- Job: the moving plate of a six-legged motion platform. It carries a driver's cockpit and joins six joint blocks underneath.
- Datum: plate centre, with +y toward one pair of blocks. All positions repeat every 120°.
- Block middles at x ±48, y 115 mm. Each foot is 80 × 48 mm, the 80 along x.
- Each block brings four M6 screws on 65 × 33 mm, reaching 8.5 mm past its face, and two Ø8 dowels 65 mm apart, reaching 8 mm past it.
- Cockpit: six M10 screws on a Ø390 mm circle, the first on +y.
- Load: 250 kg payload. Each leg pushes or pulls up to 3.8 kN on a pin 64 mm outboard of its block's middle.
- Indoors. 60 a year, at low cost; a few kilos more don't matter.

The legs load this plate harder than the cockpit does. Each pin stands 64 mm off its block, so a foot can put 3,800 × 64 = 243 N m into the plate. Over the 80 mm foot, less two 8 mm holes, 12.7 mm of steel sees about 141 MPa. S235 yields at 235 MPa.

The same thickness gives the M10 screws 12.7 mm of thread and holds the 8 mm dowel ends. Aluminium would be lighter, but costs more for a gain that the brief doesn't ask for.

The outline is laser cut, then the holes are drilled, tapped and reamed in a jig. It is a triangle with cut corners, 211 mm from the centre to the long edges, which leaves 16 mm outside the cockpit screws' centres. The short edges lie at 294 mm, and the middle has a Ø80 opening. Dowel holes are reamed 0.02 mm under size for a press fit, with a lead-in on the underside, where the dowels enter.

The model, in FreeCAD:

```python
"""Top plate."""

import math
import FreeCAD as App
import Part
from FreeCAD import Vector

LEAD_IN = 0.5
TOP_T = 12.7
TOP_LONG, TOP_SHORT, TOP_CORNER, TOP_OPENING = 211, 294, 40, 80
PAYLOAD_R, PAYLOAD_M = 195, 10
CORNERS = (0, 120, 240)
PAIR_X = 48  # half the distance between the two joints of a pair
HEAD_R = 179
BLOCK_L = 48
BLOCK_ROW, BLOCK_SCREW_Y, BLOCK_M, DOWEL_D = 32.5, 16.5, 6, 8
DOWEL_PRESS = 0.02
REACH = 40  # pin to the block's face
BLOCK_MID = REACH + BLOCK_L / 2


def turned(x, y, angle):
    a = math.radians(angle)
    return x * math.cos(a) - y * math.sin(a), x * math.sin(a) + y * math.cos(a)


def plate_corners(long, short):
    half = (2 * long - short) / math.sqrt(3)
    return [turned(x, short, a) for a in CORNERS for x in (half, -half)]


def block_holes(middle, ys):
    """Holes for the six bearing blocks, whose middles lie so far out along y before each pair is turned to its place."""
    return [turned(side * PAIR_X + row, middle + y, a) for a in CORNERS for side in (1, -1) for row in (BLOCK_ROW, -BLOCK_ROW) for y in ys]


TOP_HOLES = {
    "screws": block_holes(HEAD_R - BLOCK_MID, (BLOCK_SCREW_Y, -BLOCK_SCREW_Y)),
    "dowels": block_holes(HEAD_R - BLOCK_MID, (0,)),
    "payload": [turned(0, PAYLOAD_R, a) for a in range(0, 360, 60)],
}

corners = [Vector(x, y, 0) for x, y in plate_corners(TOP_LONG, TOP_SHORT)]
outline = Part.Face(Part.makePolygon(corners + corners[:1]))
plate = outline.extrude(Vector(0, 0, TOP_T))
upright = [e for e in plate.Edges if e.BoundBox.ZLength > TOP_T / 2]
plate = plate.makeFillet(TOP_CORNER, upright)

holes = [Part.makeCylinder(TOP_OPENING / 2, TOP_T)]
for name, d in (("screws", BLOCK_M), ("dowels", DOWEL_D - DOWEL_PRESS), ("payload", PAYLOAD_M)):
    holes += [Part.makeCylinder(d / 2, TOP_T, Vector(x, y, 0)) for x, y in TOP_HOLES[name]]
plate = plate.cut(holes)

# lead-ins of the dowel holes, on the underside
dowel_rims = [
    e for e in plate.Edges
    if isinstance(e.Curve, Part.Circle)
    and abs(e.Curve.Radius - (DOWEL_D - DOWEL_PRESS) / 2) < 1e-4
    and abs(e.CenterOfMass.z) < 1e-4
]
plate = plate.makeChamfer(LEAD_IN, dowel_rims)

result = plate
Part.show(result)
```
